Background: under the seat of a lifting treatment chair hangs a carrier with four link pivots. The shroud hides these moving joints at the sides and rear, and carries a soft switching strip that stops the lift on a foot.

Datum: underside of the carrier's deck, centreline, rear edge of its cheeks; mm.

1. Cheeks at x ±75, 10 thick, reach 197 down. Their rear edges have M5 threads 30 and 135 below the deck.
2. The deck is 266 wide.
3. Pivots lie 83 forward and 65 down, and 38 forward and 170 down. A link cover 236 wide swings between the shroud's sides.
4. With the lift down, the chair's base is 223 below the deck. The strip under the shroud's lower edge is 15 deep and must not touch it.
5. The strip is 8 wide and self-adhesive, and runs round the lower edge in one piece.
6. Shoes, cleaning fluid; 200 a year.

The shroud has to keep its shape while a foot presses the strip against it, so I make it of steel: 2 mm S235, laser-cut, folded to a U and painted.

It is 272 mm wide outside, which leaves 16 mm each side of the swinging link cover and lets the deck sit within its outline. The rear web lies on the cheeks' edges and takes four M5 screws in 5.5 mm holes. The sides reach 186 mm forward of the cheeks' rear edge, well past both pivots.

The lower edge is 198 mm below the deck. With the lift down that leaves 25 mm over the base, and 10 mm under the strip. At the front, the lower corner sweeps up with a radius of 160 mm, and the two upright bends are 12 mm outside. The strip can follow the whole edge without a kink.

Stuck to the sheet's 2 mm edge alone, it does not hold. A shoe that pushes it sideways with 100 N, 8 mm below the edge and over 50 mm of its length, pulls on the adhesive with 800 / (50 × 2² / 6) = 24 MPa, and adhesive tape holds less than 1. Before the shroud is made, the strip must be changed, so I ask its designer for one with a foot 30 mm high and 3 mm thick, made for bends of 12 mm and glued to the outside of the shroud above the edge. Notches in the foot's upper side let it follow the sweep at the front. The shroud keeps that band free of holes: its lower screws sit 63 mm above the edge. The same push then acts 23 mm below the foot's middle, and pulls on the adhesive with 100 / (50 × 30) + 2300 / (50 × 30² / 6) = 0.4 MPa.

The model, in FreeCAD:

```python
"""Carrier shroud, drawn in its place on the chair: y runs to the rear, and z up from the floor.

The brief's datum lies at y = 648, z = 325. The lift is drawn 17 above its lowest position.
"""

import math
import FreeCAD as App
import Part
from FreeCAD import Vector

Y = Vector(0, 1, 0)
SIDES = (-1, 1)
CLEAR = {3: 3.4, 4: 4.5, 5: 5.5, 6: 6.6, 8: 9, 10: 11, 12: 13.5}

BASE_TOP = 85
CHEEK_X = 75
DECK_Z = 325
DECK_Y = (345, 648)
SHROUD_HALF = 136
SHROUD_FRONT, SHROUD_LOW, SHROUD_SWEEP, SHROUD = 462, 127, 160, 2  # with the lift down, the steel stays 25 over the base
SHROUD_SCREWS = [Vector(s * CHEEK_X, DECK_Y[1] + 2, z) for s in SIDES for z in (190, 295)]  # clear of the strip's foot, which is glued to the lowest 30 of the outside


def rounded_block(half, rear, radius):
    """A block from the shroud's front to rear, with its two upright rear edges rounded."""
    block = Part.makeBox(2 * half, rear - SHROUD_FRONT, DECK_Z - BASE_TOP, Vector(-half, SHROUD_FRONT, BASE_TOP))
    edges = [e for e in block.Edges if abs(e.CenterOfMass.x) > half - 0.1 and e.CenterOfMass.y > rear - 0.1]
    return block.makeFillet(radius, edges)


def shroud_wall():
    """A channel round the carrier."""
    rear = DECK_Y[1] + SHROUD
    outside = rounded_block(SHROUD_HALF, rear, 10 + SHROUD)
    inside = rounded_block(SHROUD_HALF - SHROUD, rear - SHROUD, 10)
    return outside.cut(inside)


def shroud_side():
    """The side view of the shroud, swept up at its low front corner, as a block across its whole width."""
    x = -SHROUD_HALF - 10
    front, low, rear = SHROUD_FRONT, SHROUD_LOW, DECK_Y[1] + 10
    y, z = front + SHROUD_SWEEP, low + SHROUD_SWEEP
    reach = SHROUD_SWEEP * math.sqrt(0.5)
    sweep = Part.Arc(Vector(x, front, z), Vector(x, y - reach, z - reach), Vector(x, y, low)).toShape()
    rest = Part.makePolygon([
        Vector(x, y, low),
        Vector(x, rear, low),
        Vector(x, rear, DECK_Z),
        Vector(x, front, DECK_Z),
        Vector(x, front, z),
    ])
    return Part.Face(Part.Wire([sweep] + rest.Edges)).extrude(Vector(-2 * x, 0, 0))


shroud = shroud_wall().common(shroud_side())
for place in SHROUD_SCREWS:
    shroud = shroud.cut(Part.makeCylinder(CLEAR[5] / 2, 3, place, -Y))

result = shroud
Part.show(result)
```
